In a prosthetic hand, a link that drives the thumb hangs on a pin between two fingers. Something must keep it from sliding down that pin. Heights are from the face of the gear sector below.

- Finger sleeve: 8 mm across, at the origin.
- Link pin: 6 mm across, at 13.5 mm and 26°. Pin, sleeve and sector turn together.
- The link is 2.5 mm thick. A finger's flat side lies above it, 8 mm up. The link should have about 0.5 mm of end play.
- With the hand open, the link's edge passes within 0.7 mm of the sleeve, and it must not sag there.
- The link rocks on this piece under grease, with almost no thrust.
- Yearly need: 200.

The height follows from the stack: 8 mm, less the 2.5 mm link and 0.5 mm of play, leaves 5 mm.

A plain washer on the pin would set that height, but in the open hand the link also lies beside the sleeve. The spacer therefore has two eyes. A 6 mm radius round the sleeve and a 4.5 mm radius round the pin, joined by straight sides, give the link a flat to rest on in both places. Pin and sleeve together also keep it from turning.

Acetal is light and slides well on the steel link. The piece is a flat profile, so it is laser-cut from 5 mm sheet. Extruded acetal sheet runs several tenths of a millimetre over its nominal thickness, which could use up the link's end play, so the sheet is planed to 5 ± 0.1 mm before it is cut. That leaves the link 0.4 to 0.6 mm. The spacer carries no load across its holes, so they are 0.2 mm over size, 8.2 and 6.2 mm. That takes up the taper of a cut edge without reaming.

The model, in CadQuery:

```python
"""Finger spacer."""

import math
import cadquery as cq


def polar(r, angle, about=(0, 0)):
    return (about[0] + r * math.cos(math.radians(angle)), about[1] + r * math.sin(math.radians(angle)))


PRINT_GAP = 0.2
CROSS_PIN = polar(13.5, 26)
SECTOR_W = 5
SECTOR_HUB_R = 6
CROSS_BOSS_R = 4.5
FINGER_SLEEVE_D = 8
CROSS_D = 6


def spacer_outline():
    way = math.degrees(math.atan2(CROSS_PIN[1], CROSS_PIN[0]))
    lean = math.degrees(math.acos((SECTOR_HUB_R - CROSS_BOSS_R) / math.hypot(*CROSS_PIN)))
    return (
        cq.Workplane("XY")
        .moveTo(*polar(SECTOR_HUB_R, way + lean))
        .threePointArc(polar(SECTOR_HUB_R, way + 180), polar(SECTOR_HUB_R, way - lean))
        .lineTo(*polar(CROSS_BOSS_R, way - lean, CROSS_PIN))
        .threePointArc(polar(CROSS_BOSS_R, way, CROSS_PIN), polar(CROSS_BOSS_R, way + lean, CROSS_PIN))
        .close()
    )


first = FINGER_SLEEVE_D + PRINT_GAP
at = CROSS_PIN
second = CROSS_D + PRINT_GAP
thick = SECTOR_W

result = (
    spacer_outline()
    .moveTo(0, 0)
    .circle(first / 2)
    .moveTo(*at)
    .circle(second / 2)
    .extrude(thick)
)
```
